A toy cat's head nods on a servo whose shaft must not carry the head. This part goes over the servo and carries the head's left side.

Distances run left from the neck's middle, heights from the nod axis. The yoke's mounting face is at 5 mm. It has 1.6 mm pilot holes 9 up, 10.5 forward and 15 down, 10.5 back, and 2.5 mm plain holes mirrored front to back. Between them the servo's case, 12 wide, ends at 11.5, and its gear towers, within 9 of the axis, at 15.5. A horn 16 across turns from 16 mm outward.

The head's ABS fork has a 22.7 mm seat from 14.5 to 18.5, where its cheek begins. Two rails ahead of it, 8 mm above and below centre, must stop at 25 degrees up and 30 down.

Loads: 52 N across the axis, 70 along it, 290 on the stop. 30,000 a year.

The bearing has to surround a turning horn, so it is a hollow trunnion: 22.4 mm outside, about 18.3 mm inside, reaching out to 18.1 mm. The horn turns in it with more than 1 mm all round. The load gives 52 / (22.4 x 3.6) = 0.6 MPa, which is light for a plain bearing; against the stop it rises to about 3 MPa.

Acetal slides well on the ABS fork, and injection moulding forms trunnion, plate and stop together.

The trunnion stands on a 2.4 mm plate that clears the servo case by 0.4 mm. Four posts carry the plate back to the yoke. Two end in 2.4 mm pegs that fix the position, and the other two take screws. The screw heads sit deep in counterbores, so the fork can pass over them. 

A lug beside the trunnion, 3.6 mm thick, stands between the fork's rails, 2.5 degrees off straight ahead because the nod is not symmetrical. Its 290 N must be tested.

CAD program (OpenSCAD, mm):

```openscad
// Pitch cap. Stands on the yoke over the pitch servo. Its hollow trunnion carries the left of the head, and its lug ends the nod.
//
// Here x runs up, y forward and z left, from the neck's middle on the nod axis.

$fn = 96;
eps = 0.01;

PITCH_UP = 20;
PITCH_DOWN = 25;
WALL = 2;
DRAFT = 0.6;
SMALL = [2, 1.6, 4.2];
TOWER_H = 4;
SERVO_LUG_Z = [-10.5, -8];
// round what stands still, and what moves
PLAY = 0.2;
RUN = 0.4;
PITCH_SERVO_Y = 15.5;
MOUNT_SIDE = PITCH_SERVO_Y + SERVO_LUG_Z[0];
// the cap over the pitch servo
CAP_Y = PITCH_SERVO_Y - TOWER_H + RUN;
CAP_T = 2.4;
CAP_SEAT = MOUNT_SIDE + 3.6;
POST_D = 6.6;
// up, forward
CAP_SCREWS = [[9, 10.5], [-15, -10.5]];
CAP_PEGS = [[9, -10.5], [-15, 10.5]];
PEG = [2.4, 2.5];
TRUNNION_D = 22.4;
TRUNNION_END = 18.1;
PITCH_STOP_R = 13.5;
PITCH_STOP_D = 3.6;

// A round feature at each place, from its [diameter, z] points.
module turned(places, profile) {
    last = profile[len(profile) - 1];
    for (place = places)
        translate(place)
            rotate_extrude()
                polygon(concat(
                    [[0, profile[0][1]]],
                    [for (p = profile) [p[0] / 2, p[1]]],
                    [[0, last[1]]]
                ));
}

module holes(places, d, low, high) {
    turned(places, [[d, low - eps], [d, high + eps]]);
}

// A round-cornered pad that narrows from its root to its tip; size is that of the root.
module block(at, size, root, tip, radius) {
    h = tip - root;
    dx = size[0] / 2 - radius;
    dy = size[1] / 2 - radius;
    translate([at[0], at[1], root])
        hull()
            for (x = [-dx, dx], y = [-dy, dy])
                translate([x, y, 0])
                    cylinder(h = h, r1 = radius, r2 = radius - h * tan(DRAFT));
}

// A slot-shaped pad along x, its end centres a length apart.
module slot_block(length, d, root, tip) {
    h = tip - root;
    hull()
        for (x = [-length / 2, length / 2])
            translate([x, 0, root])
                cylinder(h = h, r1 = d / 2, r2 = d / 2 - h * tan(DRAFT));
}

PITCH_MIDDLE = (PITCH_UP - PITCH_DOWN) / 2;

top = CAP_Y + CAP_T;
posts = concat(CAP_SCREWS, CAP_PEGS);

difference() {
    union() {
        block(
            [(posts[0][0] + posts[1][0]) / 2, 0],
            [posts[0][0] - posts[1][0] + POST_D + PLAY, 2 * posts[0][1] + POST_D + PLAY],
            CAP_Y, top, POST_D / 2
        );
        turned([[0, 0]], [
            [TRUNNION_D + 0.06, CAP_Y],
            [TRUNNION_D, TRUNNION_END - 0.4],
            [TRUNNION_D - 0.8, TRUNNION_END]
        ]);
        rotate([0, 0, 90 - PITCH_MIDDLE])
            translate([PITCH_STOP_R - 1.5, 0, 0])
                slot_block(3, PITCH_STOP_D, CAP_Y, TRUNNION_END);
        turned(posts, [
            [POST_D - PLAY, CAP_Y + eps],
            [POST_D - 2 * PLAY, MOUNT_SIDE]
        ]);
        turned(CAP_PEGS, [
            [PEG[0], MOUNT_SIDE + eps],
            [PEG[0], MOUNT_SIDE - PEG[1] + 0.4],
            [PEG[0] - 0.8, MOUNT_SIDE - PEG[1]]
        ]);
    }
    turned([[0, 0]], [
        [TRUNNION_D - 2 * WALL - PLAY, CAP_Y - eps],
        [TRUNNION_D - 2 * WALL, TRUNNION_END + eps]
    ]);
    turned(posts, [[4.1, CAP_SEAT], [4.3, top + eps]]);
    holes(CAP_SCREWS, SMALL[0] + PLAY, MOUNT_SIDE, CAP_SEAT);
}
```
